Inner wall wanted for a sheet-metal chain guard under a cart. The guard is a pan with floor and ends; its gearbox side is still open, and this wall closes as much of it as the gearbox allows.

From the axle's centre: the pan's floor has its underside 92.75 mm down, and its rear end has its outer face 100.75 mm back. The wall stands against the edges of both. The axle is 65 mm thick and passes through the wall. Guard and wall are lifted on together from below.

The gearbox's foot starts 240 mm ahead, between 72 and 90 mm up, and moves up to 8.5 mm either way when the chain is tensioned. Its base plate overhangs the wall from 90 mm up. The foot is 145 mm long. Below it the gearbox has a neck 88 mm wide and then a round body, 61 mm in radius about its shaft, which lies 312 mm ahead at the axle's height. The chain runs 50 mm inside the wall and reaches 83 mm up at the axle; the deck's underside is 169 mm up. The guard's top is open, and the pan's front end has its outer face 430.75 mm ahead. There is no load but a careless hand or boot. 40 a year.

The wall doesn't stop behind the gearbox: it runs on under it to the pan's front end, 430.75 mm ahead. If it ended 15 mm short of the gearbox's foot, it would leave a gap of about 50 mm between its front edge, the gearbox's round body and the pan's floor, and the pan would stay open ahead of the gearbox, so a hand could reach the running chain. The top edge is 85 mm up, 5 mm under the base plate.

The gearbox passes through a cut-out that is open at the top, so the guard still goes on from below. It is 152 mm wide and round at the bottom about the gearbox's shaft, and 175 mm wide from 60 mm up, for the foot. Round body and foot have 15 mm of room on each side; with the gearbox moved its full 8.5 mm, about 6 mm remain.

That leaves 32 mm open on each side of the gearbox's neck, with the chain's upper run behind it. Two plates of 1.5 mm sheet, each about 120 x 170 mm, must close the cut-out to within 5 mm of the gearbox. Once the guard is up, they are slid in on the wall's outside, one from ahead and one from behind. Two M4 screws hold each, in slots that let it follow the gearbox by 8.5 mm either way. The plates come off before the guard does.

A hand can also reach the chain over the top edge behind the base plate, where 84 mm are open under the deck, and through the slot above the axle. A folded cover, about 295 x 110 mm and fitted after the guard, must close both and come down to 5 mm above the axle. Two M4 screws hold it to the wall, in the same slots, so that it can follow the base plate. It too comes off before the guard.

Plates and cover are pieces of their own, and are asked of the guard's designer; the wall has the holes for their nuts. Without them a hand can still reach the chain, so the cart mustn't run until they are on.

Below, ahead and behind it ends flush with the pan's floor and both its ends, so all three seams can be stitch-welded from outside. That makes it 531.5 x 177.75 mm.

A slot 75 mm wide, open at the top and round at the bottom, gives the axle 5 mm of room on each side and lets the guard go on from below.

It is a flat piece of 1.5 mm DC01, laser-cut with no bends. Kept apart from the pan, it leaves the pan open while its ends and floor are folded. Six M4 clinch nuts, four for the plates and two for the cover, are pressed in from the chain's side before the wall is welded on, and their threads are plugged for painting.

The part in CadQuery (millimetres):

```python
"""Chain guard side. The inner wall, with openings for axle and gearbox."""

import cadquery as cq

BODY_D = 65
CASE_T = 1.5
CASE_ENDS = (-430, 100)
CASE_FLOOR = -92
CASE_TOP = 85
CASE_SIDE_END = CASE_ENDS[0] - CASE_T / 2  # flush with the pan's front end
CASE_SLOT = BODY_D + 10
SPROCKET_DISTANCE = 312  # from the axle forward to the gearbox's shaft
GEAR_SLOT, FOOT_SLOT, FOOT_SLOT_Z = 152, 175, 60  # widths for the gearbox's body and foot; the foot's begins at this height
NUT_HOLE = 5.4  # clinch nut M4
PLATE_NUTS = [(x - SPROCKET_DISTANCE, y) for x in (-100, 100) for y in (-50, 50)]  # for the plates that close the gearbox's cut-out
COVER_NUTS = [(-150, 60), (70, 60)]  # for the cover over chain and axle


def axle_slot():
    """Open at the top, so that the guard goes on from below."""
    return (
        cq.Workplane("XY")
        .moveTo(0, CASE_TOP / 2)
        .slot2D(CASE_TOP + CASE_SLOT, CASE_SLOT, 90)
        .extrude(CASE_T)
    )


def gear_slot():
    """Open at the top too; wider at the gearbox's foot."""
    body = (
        cq.Workplane("XY")
        .moveTo(-SPROCKET_DISTANCE, CASE_TOP / 2)
        .slot2D(CASE_TOP + GEAR_SLOT, GEAR_SLOT, 90)
        .extrude(CASE_T)
    )
    foot = (
        cq.Workplane("XY", origin=(-SPROCKET_DISTANCE, FOOT_SLOT_Z, 0))
        .box(FOOT_SLOT, CASE_TOP, CASE_T, centered=(True, False, False))
    )
    return body.union(foot)


nut_holes = (
    cq.Workplane("XY")
    .pushPoints(PLATE_NUTS + COVER_NUTS)
    .circle(NUT_HOLE / 2)
    .extrude(CASE_T)
)

side = (
    cq.Workplane("XY", origin=(CASE_SIDE_END, CASE_FLOOR - CASE_T / 2, 0))
    .box(
        CASE_ENDS[1] + CASE_T / 2 - CASE_SIDE_END,
        CASE_TOP - CASE_FLOOR + CASE_T / 2,
        CASE_T,
        centered=False,
    )
    .cut(axle_slot())
    .cut(gear_slot())
    .cut(nut_holes)
)

result = side
```
